Inside a battery pack a circuit board stands 2.7 mm from the end of a lithium pouch cell, and something must keep the solder points on the board from ever piercing or shorting the pouch. The cell's end is 23 mm wide and 13.5 mm high with 1.5 mm rounded edges; measured from the middle of its lower edge, two tabs 4 mm wide come out at 9.3 mm to each side, with their undersides 10 mm up, and bend up toward the board. The piece has to stay on the cell while the board is folded up on the bench, and 100,000 are used a year.

Only a thin, tough sheet is needed, so it is fish paper, an insulating card, with adhesive on one side. It is cut flat with a steel-rule die and stuck to the cell before the board is folded up.

At 0.5 mm it takes less than a fifth of the 2.7 mm gap and is still hard to pierce.

The lower part is 21.6 mm wide, 0.7 mm inside the cell's sides. At 9.7 mm up, 0.3 mm below the tabs, it steps in to a neck 13.6 mm wide, which passes between the tabs with 0.5 mm on each side and covers the cell to its full 13.5 mm. The corners are rounded by 0.5 mm.

The sheet alone doesn't guard the whole pouch: beside the neck it leaves both upper corners bare, 4.7 mm wide and 3.8 mm high, and there the tabs' own solder joints on the board face the pouch, with only the live tab between, 0.6 mm off it. So before the sheet goes on and the tabs are bent up, each corner gets a strip of polyimide tape, 5 mm wide and 8 mm long. Flush with the cell's side, it laps 0.3 mm under the neck; it covers the 3.3 mm from the top of the tab's root to the cell's upper edge and runs 4.7 mm on over the top. The tab shields the pouch from the points of its own joint, and the tape insulates the pouch from the tab. This takes 200,000 strips a year.

The model, in FreeCAD:

```python
"""Cell insulator. Fish paper between the pouch and the board's parts.."""

import FreeCAD as App
import Part
from FreeCAD import Vector

DECK_Z = 25.2
PACK_WALL = 1.1
CELL_W = 23
CELL_H = 13.5
CELL_TAPE = 0.5
CELL_PAD = (9.3, 38.3)
TAB_W = 4
TAB_Z = 36.8
INSULATOR_T = 0.5


def prism(points, z0, z1, radius):
    """An outline at z0, carried to z1."""
    outline = Part.makePolygon([Vector(x, y, z0) for x, y in [*points, points[0]]])
    part = Part.Face(outline).extrude(Vector(0, 0, z1 - z0))
    corners = [e for e in part.Edges if abs(e.Vertexes[0].Z - e.Vertexes[-1].Z) > (z1 - z0) / 2]
    return part.makeFillet(radius, corners)


CASE_FLOOR = DECK_Z + PACK_WALL


def insulator_outline():
    shoulder, neck = TAB_Z - 0.3 - CASE_FLOOR - CELL_TAPE, CELL_PAD[0] - TAB_W / 2 - 0.5
    half = [(CELL_W / 2 - 0.7, 0), (CELL_W / 2 - 0.7, shoulder), (neck, shoulder), (neck, CELL_H)]  # polyimide tape covers the cell's corners beside the neck
    return [*half, *[(-x, y) for x, y in reversed(half)]]


insulator = prism(insulator_outline(), 0, INSULATOR_T, 0.5)

result = insulator
Part.show(result)
```
